Last gear of a servo: it takes the drive from a pinion and turns the user's horn. Heights are on its own axis from the case's upper joint, mm.

- Load: 15.7 N·m at stall, with 314 N sideways at the horn; 295°/s.
- Pinion: 10 teeth, module 0.7, 25°, shift +0.15, axis 14.35 away, from −7.2 to 2.4. Ratio 3.1.
- A wheel 18.68 across on the pinion's axis passes at 2.4 to 8.4.
- Bearings, bore 8: −13.4 to −7.4, and 8.9 to 14.9. Each has an inner ring 11.5 across.
- An 8 × 1 O-ring runs on the shaft at 15.3 to 16.3. The case ends at 19.6; above it the shaft is wet.
- Horn: 18-tooth spline, 7.9 across, M3 centre screw.
- A sensor tongue, 5.3 × 3.04 × 2.4, enters the lower end at −12.6. Crush ribs on its flat sides, 3.18 across, grip a slot 3.1 wide and take out the backlash.
- Yearly need: 20,000.

The teeth need hardness and the spline stands in water, so shaft, wheel and spline are one piece of stainless 420, hardened through to 54 HRC. It is turned, milled, drilled and hobbed, then ground on the journals and spline tips.

- 3.1 × 10 gives 31 teeth, shifted −0.15 to keep the 14.35 centres. The wheel runs from −7 to 2, 0.4 mm under the passing wheel.
- That wheel also limits the shaft: at 9.6 across it clears by 0.2 mm, and still gives both bearings a shoulder.
- The journals are 7.99, so they slide into the inner rings.
- A 6.8 mm neck under the spline lets the hob run out. Round the M3 thread it bears 15,700 × 3.4 / 202 = 264 MPa in shear at stall.
- Its cone leads the bearing and O-ring on.
- Eight 3 mm holes take about 4 g out of the wheel.
- The sensor's slot is 5.4 × 3.1 and 2.8 deep.

CAD program (FreeCAD, mm):

```python
"""Output gear."""

import FreeCAD as App
import Part
from FreeCAD import Vector
from math import acos, cos, degrees, pi, radians, sin, tan


class Gear:
    def __init__(self, module, teeth, shift, thinning, angle):
        self.module = module
        self.teeth = teeth
        self.shift = shift
        self.thinning = thinning
        self.angle = angle


SLOW_SHIFT = 0.15
SLOW_ANGLE = 25
THINNING = 0.03
OUTPUT_WHEEL = Gear(0.7, 31, -SLOW_SHIFT, THINNING, SLOW_ANGLE)
END_PLAY = 0.1
OUTPUT_HOLES = 8, 3, 13.6  # count, diameter, pitch circle diameter
SPLINE, SPLINE_D = Gear(0.4, 18, 0.8, 0.2, 25), 7.9  # 18T 1/5-scale servo spline, 0.53 deep, with involute flanks and ground tips
SPLINE_FROM, SPLINE_TO, SPLINE_EDGE = 19.8, 25.9, 0.5
NECK_D, NECK_FROM, NECK_R, JOURNAL_TO = 6.8, 17.3, 0.5, 16.3  # a hob of 20 runs out here, and the cone leads bearing and seal on
HORN_THREAD, HORN_SINK_D = 3, 3.9
HORN_THREAD_DEPTH = 6.5
HORN_DRILL_D = 2.5
HORN_DRILL_DEPTH = 7.5
OUTPUT_WHEEL_FROM, OUTPUT_WHEEL_TO, SHOULDER_D, HUB_R = -7, 2, 9.6, 0.3
BEARING_BORE = 8
BEARING_W = 6
JOURNAL_D = BEARING_BORE - 0.01  # g5: the shaft slides into both bearings, so nothing is pressed through the balls
OUTPUT_FOOT, LOWER_BEARING_Z, UPPER_BEARING_Z = -12.6, -13.4, 8.9
SLOT_L, SLOT_W, SLOT_DEPTH, SLOT_R = 5.4, 3.1, 2.8, 0.5  # takes the coupling's tongue

ORIGIN, UP, DOWN = Vector(0, 0, 0), Vector(0, 0, 1), Vector(0, 0, -1)


def pitch_d(gear):
    return gear.module * gear.teeth


def tip_d(gear):
    return gear.module * (gear.teeth + 2 + 2 * gear.shift)


def root_d(gear):
    return gear.module * (gear.teeth - 2.5 + 2 * gear.shift)


def polar(r, angle, z=0):
    return Vector(r * cos(radians(angle)), r * sin(radians(angle)), z)


def half_tooth(gear, d):
    """Half the angle that an involute tooth takes up at diameter d."""
    angle, base = radians(gear.angle), pitch_d(gear) * cos(radians(gear.angle))
    thickness = gear.module * (pi / 2 + 2 * gear.shift * tan(angle)) - gear.thinning
    at_d = acos(min(base / d, 1))
    return degrees(thickness / pitch_d(gear) + tan(angle) - angle - tan(at_d) + at_d)


def teeth(gear, z, tip):
    """A gear's outline, with a tooth on +x and its tips at diameter tip."""
    root = root_d(gear)
    step = 360 / gear.teeth
    rising, falling = ([polar(d / 2, side * half_tooth(gear, d), z) for d in (root, (2 * root + tip) / 3, tip)] for side in (-1, 1))
    gap = [polar(root / 2, a, z) for a in (half_tooth(gear, root), step / 2, step - half_tooth(gear, root))]
    pitch = [
        Part.Arc(*rising).toShape(),
        Part.Arc(rising[-1], polar(tip / 2, 0, z), falling[-1]).toShape(),
        Part.Arc(*reversed(falling)).toShape(),
        Part.Arc(*gap).toShape(),
    ]
    return Part.Face(Part.Wire([edge.rotated(ORIGIN, UP, k * step) for k in range(gear.teeth) for edge in pitch]))


def output_blank():
    """Half section of the output gear without teeth, from the axis at its lower end round to the axis at its tip."""
    journal, shoulder, wheel, spline = JOURNAL_D / 2, SHOULDER_D / 2, tip_d(OUTPUT_WHEEL) / 2, SPLINE_D / 2
    neck = NECK_D / 2
    low, high = LOWER_BEARING_Z + BEARING_W, UPPER_BEARING_Z - END_PLAY
    return [(0, OUTPUT_FOOT), (journal - 0.3, OUTPUT_FOOT), (journal, OUTPUT_FOOT + 0.3), (journal, low), (shoulder, low),
            (shoulder, OUTPUT_WHEEL_FROM), (wheel - 0.3, OUTPUT_WHEEL_FROM), (wheel, OUTPUT_WHEEL_FROM + 0.3), (wheel, OUTPUT_WHEEL_TO - 0.3),
            (wheel - 0.3, OUTPUT_WHEEL_TO), (shoulder, OUTPUT_WHEEL_TO), (shoulder, high), (journal, high), (journal, JOURNAL_TO),
            (neck, NECK_FROM), (neck, SPLINE_FROM), (spline, SPLINE_FROM),
            (spline, SPLINE_TO - SPLINE_EDGE), (spline - SPLINE_EDGE, SPLINE_TO), (0, SPLINE_TO)]


def rims(shape, d):
    """The circular edges of diameter d."""
    return [e for e in shape.Edges if isinstance(e.Curve, Part.Circle) and abs(e.Curve.Radius - d / 2) < 0.01]


def tooth_gaps(gear, z_from, z_to, blank_d):
    """What the hob takes from a blank."""
    disc = Part.makeCylinder((tip_d(gear) + 1) / 2, z_to - z_from, Vector(0, 0, z_from))
    return disc.cut(teeth(gear, z_from, blank_d + 0.02).extrude(Vector(0, 0, z_to - z_from)))


def coupling_slot():
    x, r, z = (SLOT_L - SLOT_W) / 2, SLOT_W / 2, OUTPUT_FOOT
    outline = Part.Wire([
        Part.makeLine(Vector(-x, -r, z), Vector(x, -r, z)),
        Part.Arc(Vector(x, -r, z), Vector(x + r, 0, z), Vector(x, r, z)).toShape(),
        Part.makeLine(Vector(x, r, z), Vector(-x, r, z)),
        Part.Arc(Vector(-x, r, z), Vector(-x - r, 0, z), Vector(-x, -r, z)).toShape(),
    ])
    slot = Part.Face(outline).extrude(Vector(0, 0, SLOT_DEPTH))
    return slot.makeFillet(SLOT_R, [e for e in slot.Edges if e.CenterOfMass.z > OUTPUT_FOOT + SLOT_DEPTH - 0.1])


points = [Vector(x, 0, z) for x, z in output_blank()]
gear = Part.Face(Part.makePolygon(points + points[:1])).revolve(ORIGIN, UP, 360)
hub = [e for e in rims(gear, SHOULDER_D) if OUTPUT_WHEEL_FROM - 0.1 < e.CenterOfMass.z < OUTPUT_WHEEL_TO + 0.1]
gear = gear.makeFillet(HUB_R, hub)
gear = gear.makeFillet(NECK_R, rims(gear, NECK_D))
gear = gear.rotated(ORIGIN, UP, 110)  # the seam falls in a gap of both wheel and spline, so that no tooth is split

gear = gear.cut(tooth_gaps(OUTPUT_WHEEL, OUTPUT_WHEEL_FROM, OUTPUT_WHEEL_TO, tip_d(OUTPUT_WHEEL)))
gear = gear.cut(tooth_gaps(SPLINE, SPLINE_FROM, SPLINE_TO, SPLINE_D))

count, hole_d, pcd = OUTPUT_HOLES
for k in range(count):
    place = polar(pcd / 2, k * 360 / count, OUTPUT_WHEEL_FROM)
    gear = gear.cut(Part.makeCylinder(hole_d / 2, OUTPUT_WHEEL_TO - OUTPUT_WHEEL_FROM, place))

horn = Vector(0, 0, SPLINE_TO)
gear = gear.cut(Part.makeCylinder(HORN_THREAD / 2, HORN_THREAD_DEPTH, horn, DOWN))
gear = gear.cut(Part.makeCylinder(HORN_DRILL_D / 2, HORN_DRILL_DEPTH, horn, DOWN))
gear = gear.cut(Part.makeCone(HORN_SINK_D / 2, HORN_THREAD / 2, (HORN_SINK_D - HORN_THREAD) / 2, horn, DOWN))
gear = gear.cut(coupling_slot())

result = gear
Part.show(result)
```
